This cover shuts the end of a pump regulator and leads pilot oil, 39 bar at most, to its pistons. Origin on the joint with the regulator: x away from it, y across, to the left as you face the regulator from the cover, z up from the regulator's foot, in mm.

- Behind the joint: a spool at y 0, z 42, whose 6 mm hollow end stops on the cover and leads oil from its room, and the valve's drain oil, back to the pump's casing; a power piston at y 20, z 21; a demand piston at y -20, z 21, in a 12 mm bore, which rests on the cover on a 4 mm pip in its middle. Seals up to 28 across lie in the regulator.
- Four M6 threads at (y, z) 27, 49; -30, 38; 0, 8; -36, 8.
- A loose 10 mm tube brings the power signal from below at x 17, y 16. The pump's face there is at z 0 and must not be touched.
- A valve block may sit on top at z 71: signal at x 20, drain at x 7, both y -6; M6 screws at x 22, y -19 and 7.
- G1/4 hoses for demand and signal come from the -y side.
- 3,000 a year.

Every oil way here can be straight, so I mill the cover from ductile iron bar and drill it; a pattern and cores would gain nothing. It is 28 mm thick, enough for the G1/4 threads in its edge.

Vertical drillings from the top meet cross drillings from the -y side and short ones from the joint. Each top mouth is tapped for a taper plug, sunk below the face, so the same cover works with or without a valve on it.

The foot stands at z 1, so only the regulator's foot sets the height. The tube enters a 10 mm seat, 10 deep, with a chamfer for its O-ring.

Where the spool stops, an 8 mm recess sits 4 mm off its centre. It keeps the hollow end open, so that drain oil can always leave through it.

Pressure pushes the cover off with 3.9 × (616 + 254) = 3.4 kN, held by four M6 screws. The power piston's seal is centred outside their outline, so the two at 0, 8 and 27, 49 carry nearly all of it, 2.3 and 1.1 kN. A tightened M6 screw of class 8.8 clamps with about 9 kN, so the joint stays shut.

The model, in OpenSCAD:

```openscad
// Port cover. Here x runs toward the regulator, with the joint at x 70 and the regulator's foot at z 175:
// the brief's x is 70 - x, its z is z - 175, and y is the same.

$fn = 96;
eps = 0.01;

PAD_Z = 175;
LEAD_IN = 1.2;
LEAD_ANGLE = 30;
PLUG_DEPTH = 10;
POINT = 0.5 / tan(70);  // length of a 140 degree drill's point, in diameters
WAY_D = 5;
SIGNAL_X = 53;
TUBE_Y = 16;
TUBE_D = 10;
TUBE_DEPTH = 10;
SUNK = 2.5;  // a taper plug under another piece seats so far below the face
PORT_COVER_X = 42;
BODY_X = 70;
BODY_TOP = 246;
PORT_COVER_SCREWS = [[27, 224], [-30, 213], [0, 183], [-36, 183]];
COVER_FOOT_Z = PAD_Z + 1;
// y, z and, where a corner is rounded, its radius
PORT_COVER_OUTLINE = [[-66, COVER_FOOT_Z], [40, COVER_FOOT_Z], [40, 234, 5], [22, 234, 11], [14, BODY_TOP, 4],
                      [-68, BODY_TOP], [-68, 216], [-66, 210, 9]];
SOLENOID_Y = -6;
SOLENOID_SCREWS = [[48, -19], [48, 7]];
SPOOL_Z = 217;
ROD_Y = 20;
ROD_Z = 196;
UP = [0, 0, 1];
DOWN = [0, 0, -1];
IN = [-1, 0, 0];
FAR = [0, 1, 0];
// thread diameter and pitch
M6 = [6, 1];
M8F = [8, 1];
G14 = [13.16, 1.337];

DEMAND_PORT = [58, -68, 229];
SIGNAL_PORT = [SIGNAL_X, -66, ROD_Z];
TUBE_PORT = [SIGNAL_X, TUBE_Y, COVER_FOOT_Z];
TOP_WAYS = [[50, SOLENOID_Y, BODY_TOP], [63, SOLENOID_Y, BODY_TOP], [62, -ROD_Y, BODY_TOP]];  // signal, drain, demand

function mouth_d(d) = d + 2 * LEAD_IN * tan(LEAD_ANGLE);

function at_x(x, points) = [for (p = points) [x, p[0], p[1]]];

function at_z(z, points) = [for (p = points) [p[0], p[1], z]];

function core_d(thread) = round((thread[0] - thread[1]) * 10) / 10;

function xy(c) = [c[0], c[1]];

// Points of the arc that rounds corner p between its neighbours a and b.
function corner_arc(a, p, b, r, steps = 24) =
    let (
        u = (a - p) / norm(a - p),
        v = (b - p) / norm(b - p),
        half = acos(u * v) / 2,
        centre = p + (u + v) / norm(u + v) * r / sin(half),
        s = p + u * r / tan(half) - centre,
        e = p + v * r / tan(half) - centre,
        first = atan2(s[1], s[0]),
        sweep = (atan2(e[1], e[0]) - first + 540) % 360 - 180
    )
    [for (i = [0 : steps]) centre + r * [cos(first + sweep * i / steps), sin(first + sweep * i / steps)]];

// A polygon with rounded corners.
module outline(corners) {
    n = len(corners);
    polygon([
        for (i = [0 : n - 1])
            let (c = corners[i])
            each is_undef(c[2])
                ? [xy(c)]
                : corner_arc(xy(corners[(i + n - 1) % n]), xy(c), xy(corners[(i + 1) % n]), c[2])
    ]);
}

// Puts the children at each place with their z along way.
module facing(places, way) {
    for (at = places)
        translate(at)
            rotate([0, acos(way[2]), atan2(way[1], way[0])])
                children();
}

module bore(places, way, d, depth) {
    facing(places, way)
        translate([0, 0, -eps])
            cylinder(d = d, h = depth + eps);
}

module drill(places, way, d, depth) {
    facing(places, way)
        rotate_extrude()
            polygon([[0, -eps], [d / 2, -eps], [d / 2, depth], [0, depth + POINT * d]]);
}

module tapped(places, way, thread, depth) {
    bore(places, way, thread[0], depth);
    drill(places, way, core_d(thread), depth + 2 * thread[1]);
}

// The mouth of an oil way, tapped for a taper plug.
module plugged(places, way, sunk = 0) {
    tapped(places, way, M8F, PLUG_DEPTH + sunk);
}

// The chamfer that lets an O-ring into a bore.
module lead_in(places, way, d) {
    facing(places, way)
        translate([0, 0, -eps])
            cylinder(d1 = mouth_d(d) + 2 * eps * tan(LEAD_ANGLE), d2 = d, h = LEAD_IN + eps);
}

module port_cover_cuts() {
    // screw holes
    drill(at_x(BODY_X, PORT_COVER_SCREWS), IN, 6.6, 29);
    // signal to the power piston
    drill([[BODY_X, ROD_Y, ROD_Z]], IN, 3, 18);
    // demand and drain mouths
    drill([[BODY_X, -ROD_Y, ROD_Z + 4], [BODY_X, SOLENOID_Y, SPOOL_Z]], IN, 3, 8);
    // drain recess, keeps the spool's bore open at its stop
    bore([[BODY_X, -4, SPOOL_Z]], IN, 8, 1.5);
    // ports
    tapped([DEMAND_PORT, SIGNAL_PORT], FAR, G14, 14);
    // demand cross way
    drill([DEMAND_PORT], FAR, 8, 50);
    // signal cross way
    drill([SIGNAL_PORT], FAR, 8, 88);
    // signal riser
    drill([TOP_WAYS[0]], DOWN, WAY_D, 50);
    // drain riser
    drill([TOP_WAYS[1]], DOWN, WAY_D, 31);
    // demand riser
    drill([TOP_WAYS[2]], DOWN, WAY_D, 46);
    // top plugs
    plugged(TOP_WAYS, DOWN, SUNK);
    // screws of the valve block on top
    tapped(at_z(BODY_TOP, SOLENOID_SCREWS), DOWN, M6, 11);
    // signal port
    drill([TUBE_PORT], UP, WAY_D, 20);
    // tube seat
    bore([TUBE_PORT], UP, TUBE_D, TUBE_DEPTH);
    // tube lead-in
    lead_in([TUBE_PORT], UP, TUBE_D);
}

module cover() {
    difference() {
        translate([PORT_COVER_X, 0, 0])
            rotate([90, 0, 90])
                linear_extrude(BODY_X - PORT_COVER_X)
                    outline(PORT_COVER_OUTLINE);
        port_cover_cuts();
    }
}

cover();
```
